- A soft, non-slip covering for the hand loop of a cast lever on a kitchen potato cutter.
- The loop is nickel-plated iron, closed, 138 mm wide outside and 114 mm inside. Its crossbar is about 19.5 mm deep in the plane of the loop and up to 25.5 mm thick across it.
- Datum: the outer face of the crossbar. The side arms run back from it and are free to be covered for at least 50 mm.
- A gloved hand needs 95 mm of clear width inside.
- The hand pulls with up to 200 N in normal work and 470 N in a jam, hundreds of times a day, often with wet or greasy gloves.
- It must not creep, turn or come off, and water should not get behind it.
- 4,000 a year.

A sleeve cannot be slid onto a closed loop, so the covering has to be formed in place. I mould soft PVC over the plated casting, with the mould parted in the plane of the loop.

The skin is 2 to 3 mm thick, enough to feel soft without making the bar clumsy: it becomes 24.5 by 29.5 mm at the middle. The clear width drops from 114 to 110 mm, still well above 95 mm.

The covering goes round both corners and 44 mm down the side arms, measured from the crossbar's outer face. Because it encloses the corners it can neither turn on the bar nor slide along it, whatever the bond. It ends square on each arm. The shape alone does not keep water out: soft PVC does not stick to nickel by itself, and water would creep in at both ends. So before moulding, the crossbar and the covered 44 mm of each arm are degreased and coated with a primer that bonds soft PVC to nickel plate. The primer goes all round each arm and right up to the end of the covering, because that is where water would enter; beyond it the arm is masked, so that no primer shows on the bare nickel.

The outer edges are rounded at 4.5 mm for the palm, and the faces have 1 degree of draft so that the part leaves the mould.

The model, in FreeCAD:

```python
"""Grip. x runs along the loop; the crossbar's outer face, from which the brief measures, is at x = 170.5, and the mould parts at z = 0."""

from math import radians, tan

import FreeCAD as App
import Part
from FreeCAD import Vector

HANDLE_R, HANDLE_DRAFT = 2.5, 1
LOOP_T = 25.5
LOOP_Y = (57, 69)
BAR_X = (150, 170.5)  # the crossbar, along the loop
CROWN = LOOP_Y[1] * tan(radians(HANDLE_DRAFT))
GRIP_X, GRIP_T = 126.5, 2  # the loop is primed from the crossbar to GRIP_X before moulding, so that the PVC bonds to the nickel
LEG_X = GRIP_X - 3  # the handle's legs are drawn from here, just outside the grip


def prism(points, direction):
    """A closed polygon, extruded."""
    return Part.Face(Part.makePolygon(points + points[:1])).extrude(direction)


def handle_loop():
    """The handle's crossbar and leg ends, in the plane of the loop. One half is drawn, drafted away from the parting at y = 0, and mirrored."""
    outside = (BAR_X[1] - CROWN, -LOOP_Y[1])
    inside = (BAR_X[0], -LOOP_Y[0])
    outline = [
        (LEG_X, -LOOP_Y[1]),
        outside,
        (BAR_X[1], 0),
        (BAR_X[0] + CROWN, 0),
        inside,
        (LEG_X, -LOOP_Y[0]),
    ]
    half = prism([Vector(x, y, -LOOP_T) for x, y in outline], Vector(0, 0, 2 * LOOP_T))
    for corner, radius in ((outside, 12), (inside, 9)):
        point = Vector(*corner, 0)
        half = half.makeFillet(radius, [e for e in half.Edges if e.CenterOfMass.distanceToPoint(point) < 0.01])

    depth = LOOP_Y[1] + 2
    z0 = LOOP_T / 2
    z1 = z0 - depth * tan(radians(HANDLE_DRAFT))
    drafted = prism(
        [Vector(0, 0, -z0), Vector(0, 0, z0), Vector(0, -depth, z1), Vector(0, -depth, -z1)],
        Vector(200, 0, 0),
    )
    half = half.common(drafted)

    # the long edges, above and below; the upright ones are centred on z = 0
    edges = [
        e for e in half.Edges
        if abs(e.CenterOfMass.z) > 1 and e.CenterOfMass.y < -1 and e.CenterOfMass.x > LEG_X + 0.1
    ]
    half = half.makeFillet(HANDLE_R, edges)
    return half.fuse(half.mirror(Vector(0, 0, 0), Vector(0, 1, 0))).removeSplitter()


def rounded_block(x, y, r, taper):
    """The upper half of a drafted block with rounded corners."""
    height = LOOP_T / 2 + GRIP_T
    inset = height * tan(radians(taper))
    cx, cy = x - r, y - r
    along_x = prism(
        [Vector(-x, -cy, 0), Vector(x, -cy, 0), Vector(x - inset, -cy, height), Vector(inset - x, -cy, height)],
        Vector(0, 2 * cy, 0),
    )
    along_y = prism(
        [Vector(-cx, -y, 0), Vector(-cx, y, 0), Vector(-cx, y - inset, height), Vector(-cx, inset - y, height)],
        Vector(2 * cx, 0, 0),
    )
    corners = []
    for px, py, angle in ((cx, cy, 0), (-cx, cy, 90), (-cx, -cy, 180), (cx, -cy, 270)):
        centre = Vector(px, py, 0)
        quarter = Part.makeCone(r, r - inset, height, centre, Vector(0, 0, 1), 90)
        corners.append(quarter.rotated(centre, Vector(0, 0, 1), angle))
    return along_x.multiFuse([along_y] + corners).removeSplitter()


def grip_body():
    """The grip's outside, in the plane of the loop."""
    upper = rounded_block(BAR_X[1] + GRIP_T, LOOP_Y[1] + GRIP_T, 14, 1).cut(
        rounded_block(BAR_X[0] - GRIP_T, LOOP_Y[0] - GRIP_T, 8, -1)
    )
    top = LOOP_T / 2 + GRIP_T
    upper = upper.makeFillet(HANDLE_R + GRIP_T, [e for e in upper.Edges if e.CenterOfMass.z > top - 0.01])
    ring = upper.fuse(upper.mirror(Vector(0, 0, 0), Vector(0, 0, 1))).removeSplitter()
    return ring.common(Part.makeBox(100, 200, 100, Vector(GRIP_X, -100, -50)))


result = grip_body().cut(handle_loop())
Part.show(result)
```
